Close the rear of a small stepper motor and carry its rear bearing; 500,000 a year. Distances run rearward from the stator's end face, x from the axis.

- Stator: 42 mm square, bore 26 H6. Rotor end 1.5 mm inside it.
- Bearing: 16 × 5 mm, from 1 to 6 mm, 20 N radial. Behind it a wave washer, 0.45 mm high fitted, 0.15 flat, 17 N.
- A press tool must reach the 5 mm shaft's end at 6.5 mm.
- Windings: an octagonal ring, its sides 13.7 and 19.1 mm from the axis, one facing +x, 5.2 mm high.
- Four M3 countersunk screws on a 31 mm square, head tops at 8.5 mm.
- Circuit board: from 4.4 to 5.4 mm and out to x = 25, with a cross bar 24.7 × 3.9 mm centred at x = 17.5. Solder tails, at x = 21.8 and up to 5 mm to either side, and the bar's peg heads reach 6.3 mm. Its connector, 15.8 mm wide, leaves at +x; a 30 N outward pull must end in your part.

Indoor dust.

The bearing must run true to the stator bore, while the rest is only a cover. That suits a die casting in aluminium A380, painted and then turned inside in one chucking: stator face, 25.99 mm spigot and 16 mm seat.

The spigot is 0.9 mm long. If the shaft is pushed in until the washer lies flat, 0.3 mm, the rotor still clears it by 0.3 mm. The seat's shoulder lies 6.45 mm deep, which gives the washer its 0.45 mm. A 9.5 mm hole through it admits the press tool.

An octagonal room 5.5 mm deep takes the windings. It leaves only 0.7 mm of wall beside the cored screw holes, which carry no side load.

At +x a 16.1 mm notch passes the connector. Pockets behind the wall catch the board's bar after 0.15 mm, so the wall takes the pull. A hood, hollowed to a 1.6 mm floor, covers the solder tails. Cast walls have at least 1 degree of draft.

CAD program (CadQuery, mm):

```python
"""Rear cap."""

import math
import cadquery as cq

FRAME = 42
REAR_L = 9
STATOR_L = 22.5
HOLE_PITCH = 31
CHAMFER = 0.3
CAP_W, CAP_CORNER_D, CAP_BLEND = 42.3, 54, 2
DRAFT_OUT, DRAFT_IN = 1, 3  # die-casting draft
STOCK = 0.4  # cast onto the faces that are turned
ROOM_R, ROOM_DEPTH, ROOM_FILLET = 19.5, 5.5, 1  # octagonal room for the end turns
SPIGOT_D, SPIGOT_RELIEF, FUNNEL_D = 25.99, 0.2, 20  # centres the cap in the stator's bore
HUB_D, DRAFT_HUB = 26.6, 2  # the spigot as cast, clear of the windings
END_FLOAT, ROTOR_CLEAR = 0.3, 0.3  # a shaft that is pushed in stops on the flat wave washer, the rotor clear of the spigot
CAP_HOLE = 9.5
SCREW_HOLE, HEAD_HOLE, DRAFT_PIN = 3.4, 6, 2  # cored for the tie screws
HOOD_END, HOOD_W, HOOD_H, HOOD_R = 25, 16, REAR_L - ROOM_DEPTH, 0.8
NOTCH_W = 16.1
TRAY_FROM, TRAY_TO, TRAY_W, TRAY_FLOOR = 15.5, 23.5, 13, 1.6  # room for the solder joints
HEAD_D = 5.6
HEAD_RIM = 0.35
HEAD_SUNK = 0.5
POLES = 8
SHOE_R = 14.3
STACK_L = 9
MAGNET_T = 1.5
ROTOR_L = 2 * STACK_L + MAGNET_T
PEG_X = 17.5
PEG_PITCH = 20.8
STAKE_H = 0.8
BEARING_D = 16
WASHER_T = 0.15
WASHER_H = WASHER_T + END_FLOAT
EAR_D = 3.9
EAR_PLAY = 0.15
HEADER_TO = 27.8
ROTOR_Z = REAR_L + (STATOR_L - ROTOR_L) / 2
SPIGOT_H = ROTOR_Z - END_FLOAT - ROTOR_CLEAR - REAR_L
REAR_BEARING_Z = 3
REAR_SEAT = REAR_BEARING_Z - WASHER_H


def frame_outline(width, corner_d, blend):
    return cq.Sketch().rect(width, width).circle(corner_d / 2, mode="i").vertices().fillet(blend)


def octagon(outer):
    """An octagon, by the distance of its sides from the axis."""
    return cq.Sketch().regularPolygon(outer / math.cos(math.pi / POLES), POLES, 180 / POLES)


def rounded_rectangle(length, width, radius):
    return cq.Sketch().rect(length, width).vertices().fillet(radius)


def cap_casting(length, seat):
    """The cap as cast, before hood, notch and through holes: outer face on z = 0, stator face at length, bearing floor at seat."""
    parting, floor, top = length + STOCK, length - ROOM_DEPTH, length + SPIGOT_H + STOCK
    slope = math.tan(math.radians(DRAFT_IN))
    hub_r, seat_r, funnel_r = HUB_D / 2, BEARING_D / 2 - STOCK, FUNNEL_D / 2 - STOCK / 2
    mouth = top - (funnel_r - seat_r)
    room = (
        cq.Workplane("XY", origin=(0, 0, parting))
        .placeSketch(octagon(ROOM_R).vertices().fillet(1.5 * ROOM_FILLET))
        .extrude(floor - parting, taper=DRAFT_IN)
    )
    hub = cq.Solid.makeCone(
        hub_r + (top - floor) * math.tan(math.radians(DRAFT_HUB)), hub_r, top - floor, pnt=cq.Vector(0, 0, floor)
    )
    core = (
        cq.Workplane("XZ")
        .polyline([(0, seat + STOCK), (seat_r - (mouth - seat - STOCK) * slope, seat + STOCK),
                   (seat_r, mouth), (funnel_r, top), (0, top)])
        .close()
        .revolve(360, (0, 0, 0), (0, 1, 0))
        .faces("<Z").edges().fillet(2 * STOCK)
    )
    return (
        cq.Workplane("XY", origin=(0, 0, parting))
        .placeSketch(frame_outline(CAP_W, CAP_CORNER_D, CAP_BLEND))
        .extrude(-parting, taper=DRAFT_OUT)
        .cut(room)
        .union(hub)
        .edges().filter(lambda e: abs(e.Center().z - floor) < 0.01).fillet(ROOM_FILLET)
        .cut(core)
    )


def centre_hole(outside, seat):
    """A cap's centre hole as cast, with its chamfer at z = outside."""
    depth = CHAMFER + STOCK / 2
    mouth_r, pin_r = CAP_HOLE / 2 + CHAMFER, CAP_HOLE / 2 - STOCK / 2
    length = seat - outside + STOCK
    end_r = pin_r - length * math.tan(math.radians(DRAFT_IN))
    return (
        cq.Workplane("XZ")
        .polyline([(0, outside), (mouth_r, outside), (pin_r, outside + depth),
                   (end_r, outside + depth + length), (0, outside + depth + length)])
        .close()
        .revolve(360, (0, 0, 0), (0, 1, 0))
    )


def notch():
    """The opening in the rear cap's wall that takes the header, and the pockets behind it for the board's ears."""
    low, high = NOTCH_W / 2, NOTCH_W / 2 + REAR_L * math.tan(math.radians(DRAFT_IN))
    opening = (
        cq.Workplane("YZ", origin=(TRAY_FROM, 0, 0))
        .polyline([(-low, HOOD_H), (low, HOOD_H), (high, HOOD_H + REAR_L), (-high, HOOD_H + REAR_L)])
        .close()
        .extrude(HEADER_TO - TRAY_FROM)
    )
    ears = (
        cq.Workplane("XY", origin=(PEG_X, 0, HOOD_H))
        .slot2D(PEG_PITCH + EAR_D + 4 * EAR_PLAY, EAR_D + 2 * EAR_PLAY, 90)
        .extrude(REAR_L, taper=-DRAFT_IN)
    )
    heads = (  # room for the staked heads
        cq.Workplane("XY", origin=(0, 0, HOOD_H))
        .pushPoints([(PEG_X, -PEG_PITCH / 2), (PEG_X, PEG_PITCH / 2)])
        .circle(EAR_D / 2 - EAR_PLAY)
        .extrude(-(STAKE_H + 2 * EAR_PLAY), taper=3 * DRAFT_IN)
    )
    return opening.union(ears).union(heads)


def tray():
    """The hollow in the hood, under the board's solder joints."""
    return (
        cq.Workplane("XY", origin=((TRAY_FROM + TRAY_TO) / 2, 0, HOOD_H))
        .placeSketch(rounded_rectangle(TRAY_TO - TRAY_FROM, TRAY_W, HOOD_R))
        .extrude(TRAY_FLOOR - HOOD_H, taper=3 * DRAFT_IN)
    )


def screw_core():
    """A tie screw's hole in the rear cap, with its sunk 90 degree seat."""
    seat, parting = HEAD_SUNK + HEAD_RIM - (HEAD_HOLE - HEAD_D) / 2, REAR_L + STOCK
    slope = math.tan(math.radians(DRAFT_PIN))
    head = cq.Solid.makeCone(HEAD_HOLE / 2 + seat * slope, HEAD_HOLE / 2, seat)
    shank = cq.Solid.makeCone(SCREW_HOLE / 2 + parting * slope, SCREW_HOLE / 2, parting)
    sink = cq.Solid.makeCone(HEAD_HOLE / 2, 0, HEAD_HOLE / 2, pnt=cq.Vector(0, 0, seat))
    return cq.Workplane(obj=head).union(sink).union(shank)


def rear_casting():
    hood = (
        cq.Workplane("XY", origin=((ROOM_R + HOOD_END) / 2, 0, HOOD_H))
        .placeSketch(rounded_rectangle(HOOD_END - ROOM_R, HOOD_W, HOOD_R))
        .extrude(-HOOD_H, taper=DRAFT_IN)
    )
    pin = screw_core().val()
    screws = (
        cq.Workplane("XY")
        .rarray(HOLE_PITCH, HOLE_PITCH, 2, 2)
        .eachpoint(lambda loc: pin.moved(loc))
    )
    return (
        cap_casting(REAR_L, REAR_SEAT)
        .union(hood)
        .cut(notch())
        .cut(tray())
        .cut(centre_hole(0, REAR_SEAT))
        .cut(screws)
    )


def spigot_profile(length):
    """(r, z) of the stator face and the spigot, from the rim inward."""
    r, top = SPIGOT_D / 2, length + SPIGOT_H
    return [(FRAME, length), (SHOE_R, length), (SHOE_R, length - SPIGOT_RELIEF), (r, length - SPIGOT_RELIEF),
            (r, top - CHAMFER / 2), (r - CHAMFER / 2, top)]


def seat_profile(length, seat):
    """(r, z) of the funnel, the bearing's seat and its shoulder."""
    top = length + SPIGOT_H
    return [(FUNNEL_D / 2, top), (BEARING_D / 2, top - (FUNNEL_D - BEARING_D) / 2),
            (BEARING_D / 2, seat), (CAP_HOLE / 2, seat)]


def turned_away(length, seat):
    """What the lathe takes from a cap's inner side and from its centre hole."""
    return (
        cq.Workplane("XZ")
        .polyline([*spigot_profile(length), *seat_profile(length, seat), (CAP_HOLE / 2, -length), (0, -length),
                   (0, 2 * length), (FRAME, 2 * length)])
        .close()
        .revolve(360, (0, 0, 0), (0, 1, 0))
    )


result = rear_casting().cut(turned_away(REAR_L, REAR_SEAT))
```
